For moving a 38 kg therapy machine over door sills, design the wheel that turns on each end of its front tube. The tube's axis is 67 mm above the floor. In use the machine stands on pads and the wheel must hang clear. The fixed journal is moulded in PA6-GF30, with a radius of 1.2 mm at its root. It tapers from 66 mm there to 65.3 mm, and is 36.5 mm long from a flange 118 mm across to the face of a retaining cap. That cap is 74 mm across and 3 mm thick, and should end flush. Two wheels share the load: 190 N each when rolling, about 400 N off a sill. Floors are hard and indoors. We need 4,000 a year.

A diameter of 130 mm leaves 2 mm under the wheel while the machine stands, and still climbs sills well. Plain PA6 runs directly on the journal: rolling is slow and rare, and the pressure stays below 0.2 MPa.

The wheel is 39 mm wide. A recess 3.3 mm deep lets the cap lie flush, and the wheel keeps 0.8 mm of end play between flange and cap. The bore tapers with the journal, which is also the draft its core needs. A 1 mm chamfer clears the rounded root.

A solid wheel would sink and cool slowly in the mould. This one is hollow from its inner side, which the flange mostly hides, with eight thin ribs between hub and tread. The tread is crowned by 0.9 mm, measured at its rounded peak, so the mould can part at its crown.

The model, in CadQuery:

```python
"""Roller. Z is its axis and points away from the machine; the origin lies at half its width."""

import math
import cadquery as cq

ROLLER_D, ROLLER_WIDE, ROLLER_CROWN, JOURNAL_D = 130, 39, 1.2, 66
HUB_CAP_D = 74
HUB_CAP_T = 3
ROLLER_LEAD_IN = 1
GAP = 0.3


def roller_form():
    """The roller as a solid wheel, with its crowned tread and the seat of the hub cap."""
    r, half = ROLLER_D / 2, ROLLER_WIDE / 2
    tread = (
        cq.Sketch()
        .polygon([
            (0, -half),
            (r - ROLLER_CROWN, -half),
            (r, 0),
            (r - ROLLER_CROWN, half),
            (HUB_CAP_D / 2 + 0.5, half),
            (HUB_CAP_D / 2 + 0.3, half - HUB_CAP_T - GAP),
            (0, half - HUB_CAP_T - GAP),
            (0, -half),
        ])
        .vertices(cq.selectors.NearestToPointSelector((r - ROLLER_CROWN, half, 0)))
        .fillet(6)
        .reset()
        .vertices(">X")
        .fillet(150)
        .reset()
    )
    return cq.Workplane("XZ").placeSketch(tread).revolve(360, (0, 0, 0), (0, 1, 0))


r, half, hub = ROLLER_D / 2, ROLLER_WIDE / 2, JOURNAL_D / 2 + 0.25

# hollow between hub and tread
step = half - HUB_CAP_T - GAP - 3
hollow = (
    cq.Sketch()
    .polygon([
        (hub + 2.6, -half),
        (r - 3.7, -half),
        (r - 4.1, half - 3),
        (hub + 7.2, half - 3),
        (hub + 7, step),
        (hub + 3, step),
        (hub + 2.6, -half),
    ])
    .vertices(cq.selectors.NearestToPointSelector((r - 4.1, half - 3, 0)))
    .fillet(3)
    .reset()
)
ribs = (
    cq.Workplane("XY")
    .polarArray((hub + r) / 2, 0, 360, 8)
    .rect(r - hub, 1.4)
    .extrude(ROLLER_WIDE, taper=-0.5)
)
room = cq.Workplane("XZ").placeSketch(hollow).revolve(360, (0, 0, 0), (0, 1, 0)).cut(ribs)

bore = cq.Solid.makeCone(
    hub, hub - ROLLER_WIDE * math.tan(math.radians(0.55)), ROLLER_WIDE, cq.Vector(0, 0, -half)
)

result = (
    roller_form()
    .cut(room)
    .cut(cq.Workplane(obj=bore))
    .edges("<Z")
    .edges(cq.selectors.RadiusNthSelector(0))
    .chamfer(ROLLER_LEAD_IN)
)
```
